- Handle for a drawer in a premium hall table; 48 a year, with no special tooling.
- Datum: centre of the drawer front's outer face. The front is 95.5 mm high and 20 mm thick.
- Two screws, 3.5 x 35, come through the front from inside, 47 mm either side of the datum and level with it.
- The table's top overhangs the drawer front by 34 mm. The handle must stay inside that edge, so that it doesn't catch clothes.
- Fingers hook behind it. Hardest pull: 100 N, straight out.
- It should stand out dark against the drawer front and feel smooth.

The handle is a bar on two feet, routed in one piece from a walnut board and painted black. Buying metal handles would also work, but this shape needs only the shop's own cutters.

It stands out 26 mm, 8 mm inside the top's edge. The bar is 10 mm thick and 15 mm high, which leaves 16 mm behind it and 72 mm between the feet for the fingers.

The grain runs along the bar, where the bending is. With 100 N in the middle of 94 mm between screws, the moment is 2,350 N·mm. The rounded section has a modulus of about 200 mm³, so the stress is about 12 MPa, low for walnut.

Each foot is 22 mm long, with a 2.5 mm pilot hole 15.5 mm deep that stops well short of the face. The inner corners have a 6 mm radius that a router cutter can reach. The edges the hand touches are rounded to 4 mm.

The model, in OpenSCAD:

```openscad
// Pull. A bar on two feet, which stand on y = 0.

$fn = 96;

BOARD = 20;  // thickness of the drawer front
PULL_L = 116;
PULL_H = 15;
PULL_OUT = 26;
PULL_FOOT = 22;
PULL_BAR = 10;
PULL_ROUND = 4;
PULL_CORNER_R = 5;
PULL_INNER_R = 6;
LONG = 35;
PILOT_D = 2.5;
TIP_ROOM = 0.5;
PULL_CENTRES = PULL_L - PULL_FOOT;
eps = 0.01;

// Depth of the pilot hole for a screw that first passes through so much.
function pilot(screw, through) = screw - through + TIP_ROOM;

// Two circles, one above the other, that round an edge at top and bottom.
module rounded_edge() {
    hull()
        for (z = [-1, 1])
            translate([0, z * (PULL_H / 2 - PULL_ROUND)])
                circle(r = PULL_ROUND);
}

// Outer corner of the bar, rounded at top and bottom.
module corner() {
    rotate_extrude()
        intersection() {
            hull()
                for (x = [-1, 1])
                    translate([x * (PULL_CORNER_R - PULL_ROUND), 0])
                        rounded_edge();
            translate([0, -PULL_H])
                square([2 * PULL_CORNER_R, 2 * PULL_H]);
        }
}

// Section of the opening's rim, which flares towards top and bottom.
module flare() {
    reach = PULL_INNER_R + PULL_ROUND;
    difference() {
        square([2 * reach, PULL_H + 2 * eps], center = true);
        for (x = [-reach, reach])
            translate([x, 0])
                rounded_edge();
    }
}

module opening() {
    x = PULL_L / 2 - PULL_FOOT - PULL_INNER_R;
    y = PULL_OUT - PULL_BAR - PULL_INNER_R;

    cube([2 * x, 2 * y, PULL_H + 2 * eps], center = true);

    // along the bar
    translate([0, -y, 0])
        rotate([90, 0, 90])
            linear_extrude(height = 2 * x, center = true)
                flare();

    for (side = [-1, 1]) {
        // along the foot
        translate([side * x, 0, 0])
            rotate([90, 0, 0])
                linear_extrude(height = 2 * y, center = true)
                    flare();

        // round the inner corner
        translate([side * x, -y, 0])
            rotate_extrude()
                intersection() {
                    flare();
                    translate([0, -PULL_H])
                        square([2 * (PULL_INNER_R + PULL_ROUND), 2 * PULL_H]);
                }
    }
}

module pilots() {
    for (x = [-1, 1])
        translate([x * PULL_CENTRES / 2, eps, 0])
            rotate([90, 0, 0])
                cylinder(h = pilot(LONG, BOARD) + eps, d = PILOT_D);
}

module pull() {
    difference() {
        hull()
            for (x = [-1, 1], y = [-1, 1])
                translate([
                    x * (PULL_L / 2 - PULL_CORNER_R),
                    y * (PULL_OUT - PULL_CORNER_R),
                    0
                ])
                    corner();

        // the feet end flat on y = 0
        translate([-PULL_L, 0, -PULL_H])
            cube([2 * PULL_L, 2 * PULL_OUT, 2 * PULL_H]);

        opening();
        pilots();
    }
}

pull();
```
